The stationary body of a 60 mm axial fan carries the motor and guides the air. Heights count from the inlet face.

- Outside: 60 × 60 × 38 mm, four 4.5 mm holes on a 50 mm square at both faces. Rubber pins grip flanges 3.5 mm thick and need free room behind.
- Rotor: 28.1 mm radius, hub 17.2 mm, ending at 23.5 mm; 15,000 rpm, clockwise as seen from the outlet.
- The air leaves the blades swirling; recover pressure from it.
- Brass bearing tube on the axis: 11 mm diameter up to 35 mm, held permanently.
- Clip on the shaft at 35 mm, fitted by an applicator 20 mm across.
- Circuit board: 30 mm diameter, at 25.9 to 26.9 mm. A 1.3 mm notch in its rim, at 330°, must set the stator's angle.
- Four 1.2 mm leads leave at 210°.
- Label: 29 mm, flush or below.
- Warm motor, V-0, 200,000 a year.

Duct, vanes and motor base are one moulding in PBT-GF30 V0, which stays stiff beside the warm motor. It is moulded round the brass tube, which saves fitting it later.

The duct narrows to a 28.6 mm radius, leaving the blades 0.5 to 0.7 mm. Nine curved vanes straighten the swirl and hold the base. They don't overlap, so the mould opens along the air, while two slides form the waist between the flanges.

The base must not rock in resonance at 250 Hz, so six ribs, 1.1 mm thick, stiffen it on the motor's side. A further rib at 330° enters the board's notch.

A well of 10.5 mm radius gives the applicator room at the clip, and the label covers it from a recess 0.5 mm deep. The leads lie in a notch in the base and a 5.5 mm groove in the flange, below the outlet face.

The model, in CadQuery:

```python
"""Frame."""

import cadquery as cq
from math import cos, radians, sin, tan

DRAFT = 0.6
SLOPE = tan(radians(DRAFT))
FAN, FAN_R, HOLE_PITCH, HOLE = 60, 4, 50, 4.5
FAN_H, FLANGE = 38, 3.5
THROAT_R, DUCT_R, FLARE_R, MOUTH = 28.6, 29.9, 32.3, 58
HUB_R, HUB_WALL = 17.2, 1.4
LABEL_SEAT_R = 15.7
LABEL_SEAT_H = 0.5
WELL_R, BOSS_R, BOSS_Z = 10.5, 7, 30  # the well under the label has room for the clip's applicator
BASE_RIBS, BASE_RIB = 6, 1.1  # keep the motor from rocking in resonance at running speed
CLOCK_R = 14.1
CLOCK_ANGLE = 330
VANES, VANE_START = 9, -4
VANE_CURVE = [(16.2, -6), (22.5, 22.5), (31, 44)]  # radius, angle
VANE_ROWS = [(26, 22, 1.2), (31, 8, 1.3), (36, 0, 0.8)]  # height, turn, width
VANE_FOOT = [(28.8, 32.5), (31, 35), (31, 46), (28.8, 41.5), (29.5, 38.5)]  # the spur where a vane meets the flare
VANE_FLANK = (-4, -0.6)
VANE_Z, VANE_TOP = VANE_ROWS[0][0], VANE_ROWS[-1][0]
LEAD_NOTCH = [(13.5, 192), (19, 192), (22.5, 206), (21.8, 216), (18, 224), (13.5, 224)]
LEAD_ANGLE = 210
LEAD_GROOVE = 5.5
LEAD_Z = 33.5
BEARING_W = 4
BEARING_Z = (11.5, 31)
TUBE_TOP = BEARING_Z[1] + BEARING_W
TUBE_D = 11
CUP_R = HUB_R - HUB_WALL
EDGE_R = 0.5


def polar(r, angle, *z):
    return (r * cos(radians(angle)), r * sin(radians(angle)), *z)


def turned(*profile):
    """A solid of revolution about z from (radius, height) corners."""
    return cq.Workplane("XZ").polyline(profile).close().revolve(360, (0, 0, 0), (0, 1, 0))


def block(x0, x1, y0, y1, z0, z1, taper=0):
    """A box that grows from z0 to z1, and narrows on its way by the taper."""
    return (
        cq.Workplane("XY", origin=((x0 + x1) / 2, (y0 + y1) / 2, z0))
        .rect(abs(x1 - x0), abs(y1 - y0))
        .extrude(z1 - z0, taper=taper)
    )


def spun(part, angle):
    """The part, turned about z."""
    return part.rotate((0, 0, 0), (0, 0, 1), angle)


def aerofoil(curve, rows):
    """A vane or blade: one swept strip, turned further at each height."""
    sections = []
    for z, turn, width in rows:
        spine = cq.Edge.makeThreePointArc(*[cq.Vector(*polar(r, a + turn, z)) for r, a in curve])
        points = spine.positions([0, 0.5, 1])
        ahead = [t * (width / 2) for t in spine.tangents([0, 0.5, 1])]
        side = [t.cross(cq.Vector(0, 0, 1)) for t in ahead]
        right = [p + s for p, s in zip(points, side)]
        left = [p - s for p, s in zip(points, side)]
        sections.append(cq.Wire.assembleEdges([
            cq.Edge.makeThreePointArc(*right),
            cq.Edge.makeThreePointArc(right[2], points[2] + ahead[2], left[2]),
            cq.Edge.makeThreePointArc(*left[::-1]),
            cq.Edge.makeThreePointArc(left[0], points[0] - ahead[0], right[0]),
        ]))
    return cq.Workplane(obj=cq.Solid.makeLoft(sections))


def shadow(curve, rows, back):
    """The wedge under a vane or blade, from its middle to a steep flank. back: the flank's turn at the first row and at the last."""
    z0, z1 = rows[0][0], rows[-1][0]
    sections = []
    for z, turn, _ in rows:
        flank = back[0] + (back[1] - back[0]) * (z - z0) / (z1 - z0)
        front, middle, rear = ([polar(r, a + t) for r, a in curve] for t in (turn, (turn + flank) / 2, flank))
        sections.append(
            cq.Workplane("XY", origin=(0, 0, z))
            .moveTo(*front[0])
            .threePointArc(front[1], front[2])
            .threePointArc(middle[2], rear[2])
            .threePointArc(rear[1], rear[0])
            .threePointArc(middle[0], front[0])
            .wire()
            .val()
        )
    return cq.Workplane(obj=cq.Solid.makeLoft(sections))


def frame_waist():
    """The room between the flanges, round the duct."""
    rise = FAN * SLOPE
    low = [(-FAN, FLANGE - rise / 2), (0, FLANGE + rise / 2), (FAN, FLANGE - rise / 2)]
    waist = (
        cq.Workplane("XZ", origin=(0, FAN, 0))
        .polyline(low + [(x, FAN_H - z) for x, z in low[::-1]])
        .close()
        .extrude(2 * FAN)
    )
    return waist.cut(cq.Workplane("XY").circle(DUCT_R).extrude(FAN_H))


def frame_air():
    """The flared duct, less the motor base and the vanes."""
    top = FAN_H - FLANGE
    foot = (
        cq.Workplane("XY", origin=(0, 0, top))
        .polyline([polar(*p) for p in VANE_FOOT])
        .close()
        .extrude(VANE_TOP - top)
    )
    vane = (
        shadow(VANE_CURVE, VANE_ROWS, VANE_FLANK)  # lands under the vane, drafted toward the inlet
        .cut(turned((HUB_R + 0.2, VANE_Z - 1), (THROAT_R - 0.05, VANE_Z - 1), (THROAT_R - 0.2, FAN_H), (HUB_R + 0.35, FAN_H)))
        .union(aerofoil(VANE_CURVE, VANE_ROWS))
        .union(foot)
        .cut(cq.Workplane("XY").circle(HUB_R - HUB_WALL / 2).extrude(FAN_H))
    )
    mouth = (
        cq.Workplane("XY", origin=(0, 0, FAN_H / 2))
        .rect(MOUTH - FAN_H * SLOPE / 2, MOUTH - FAN_H * SLOPE / 2)
        .extrude(FAN_H, taper=-DRAFT)
        .mirror("XY", (0, 0, FAN_H / 2), union=True)
    )
    air = (
        turned((0, 0), (FLARE_R, 0), (THROAT_R + (VANE_Z - FLANGE) * SLOPE, FLANGE), (THROAT_R, VANE_Z),
               (THROAT_R + (top - VANE_Z) * SLOPE, top), (FLARE_R, FAN_H), (0, FAN_H))
        .intersect(mouth)
        .cut(motor_base())
    )
    for i in range(VANES):
        air = air.cut(spun(vane, VANE_START + i * 360 / VANES))
    return air


def motor_base():
    floor = FAN_H - LABEL_SEAT_H
    base = (
        turned((TUBE_D / 2, BOSS_Z), (BOSS_R - 0.1, BOSS_Z), (BOSS_R, TUBE_TOP - HUB_WALL), (WELL_R + HUB_WALL, TUBE_TOP - HUB_WALL),
               (WELL_R + HUB_WALL + 0.1, floor - HUB_WALL), (CUP_R - 0.1, floor - HUB_WALL), (CUP_R + 0.05, VANE_Z),
               (HUB_R + (FAN_H - VANE_Z) * SLOPE, VANE_Z), (HUB_R, FAN_H), (LABEL_SEAT_R, FAN_H), (LABEL_SEAT_R - 0.1, floor),
               (WELL_R + 0.1, floor), (WELL_R, TUBE_TOP), (TUBE_D / 2, TUBE_TOP))
        .edges(">Z")
        .edges(cq.selectors.RadiusNthSelector(-1))
        .fillet(EDGE_R)
    )
    low_rib = block(BOSS_R - 0.5, HUB_R - 0.5, -BASE_RIB / 2, BASE_RIB / 2, TUBE_TOP - 0.5, BOSS_Z, DRAFT)
    high_rib = block(WELL_R + 0.5, HUB_R - 0.5, -BASE_RIB / 2, BASE_RIB / 2, TUBE_TOP - 0.5, floor - 0.5)
    for i in range(BASE_RIBS):
        angle = i * 360 / BASE_RIBS
        base = base.union(spun(low_rib, angle)).union(spun(high_rib, angle))
    clock = block(CLOCK_R, HUB_R - 0.5, -BASE_RIB / 2, BASE_RIB / 2, floor - 0.5, VANE_Z, DRAFT)
    return base.union(spun(clock, CLOCK_ANGLE))


def lead_way():
    """The notch in the motor base and the groove in the flange, where the leads lie."""
    notch = (
        cq.Workplane("XY", origin=(0, 0, LEAD_Z))
        .polyline([polar(*p) for p in LEAD_NOTCH])
        .close()
        .extrude(FAN_H - LEAD_Z + 1, taper=-1)
    )
    middle = THROAT_R + 4.5
    groove = block(middle - 5, middle + 5, -LEAD_GROOVE / 2, LEAD_GROOVE / 2, LEAD_Z, FAN_H + 1, -1)
    return notch.union(spun(groove, LEAD_ANGLE))


outline = cq.Sketch().rect(FAN + FAN_H * SLOPE, FAN + FAN_H * SLOPE).vertices().fillet(FAN_R)
frame = (
    cq.Workplane("XY", origin=(0, 0, FAN_H / 2))
    .placeSketch(outline)
    .extrude(FAN_H / 2, taper=DRAFT)
    .mirror("XY", (0, 0, FAN_H / 2), union=True)
    .cut(frame_waist())
    .cut(frame_air())
    .cut(lead_way())
    .cut(cq.Workplane("XY").rarray(HOLE_PITCH, HOLE_PITCH, 2, 2).circle(HOLE / 2).extrude(FAN_H))
)

result = frame
```
